- Closes one end of a funnel that hangs inside a shot bin. The funnel catches worn-out fines, which must not mix with the clean shot round it.
- Datum: the funnel's outlet axis y = 0, underside of the deck above z = 0.
- The funnel is a bent 3 mm sheet, 100 mm wide and open at both ends. Its inner faces go straight down from the deck at y = -380 and 480 to z = -25, then slope in to y = ±45 at z = -435.
- The cheek also hangs the funnel from the deck.
- Room: the bin's side is at y = -400. Behind the funnel, pipes pass 20 mm from its open end.
- Load: if the outlet blocks, 22 l of fines at 4.4 kg/l, 95 kg, hang on two cheeks.
- Clean shot stands outside up to z = -245.
- Both ends alike; 40 a year.

A flat plate is enough to close the funnel's end. It is laser-cut from 3 mm S235, the funnel's own thickness, and painted. With pipes only 20 mm away there is no room for a deep flange, and a flat cheek takes up just 3 mm.

Its outline follows the funnel but stands out beyond the bent sheet by 6 mm at the uprights and the foot, and by nearly 10 mm along the slopes. This rim gives a fillet weld a seat on the outside, where the welder can reach. The closed seam keeps fines and clean shot apart. At the bin's side the rim still leaves 11 mm.

The top edge is straight, 878 mm long, and is welded to the deck. A blocked funnel puts 95 × 9.81 / 2 = 470 N on each cheek, about 0.5 N per mm of that edge.

The outline isn't symmetric, because the outlet isn't under the middle of the funnel's mouth. The same plate fits both ends, as it has no bends.

CAD program (FreeCAD, mm):

```python
"""Fines cheek.

Drawn at the machine's y and z: the funnel's outlet axis is at y = -150 and the deck's underside at z = 4995. x counts from the plate's own face.
"""

import FreeCAD as App
import Part
from FreeCAD import Vector

DECK_Z = 5000
DECK_T = 5
SCREEN_T = 3
FINES_X = (-2990, -2890)
FINES_Y = (-530, 330)
FINES_LOW = 4560
FINES_FOOT = 45
DOWN_PIPES = [(-3040, -270), (-3040, -150), (-3040, 80)]

FINES_OUTLET = (sum(FINES_X) / 2, DOWN_PIPES[1][1])
FINES_LINE = [(FINES_Y[1], DECK_Z - DECK_T), (FINES_Y[1], DECK_Z - 30), (FINES_OUTLET[1] + FINES_FOOT, FINES_LOW), (FINES_OUTLET[1] - FINES_FOOT, FINES_LOW),
              (FINES_Y[0], DECK_Z - 30), (FINES_Y[0], DECK_Z - DECK_T)]

land, top = 3 * SCREEN_T, DECK_Z - DECK_T
corners = [Vector(0, y + (land if y > FINES_OUTLET[1] else -land), z if z == top else z - land) for y, z in FINES_LINE]
profile = Part.Face(Part.makePolygon(corners + [corners[0]]))

result = profile.extrude(Vector(SCREEN_T, 0, 0))
Part.show(result)
```
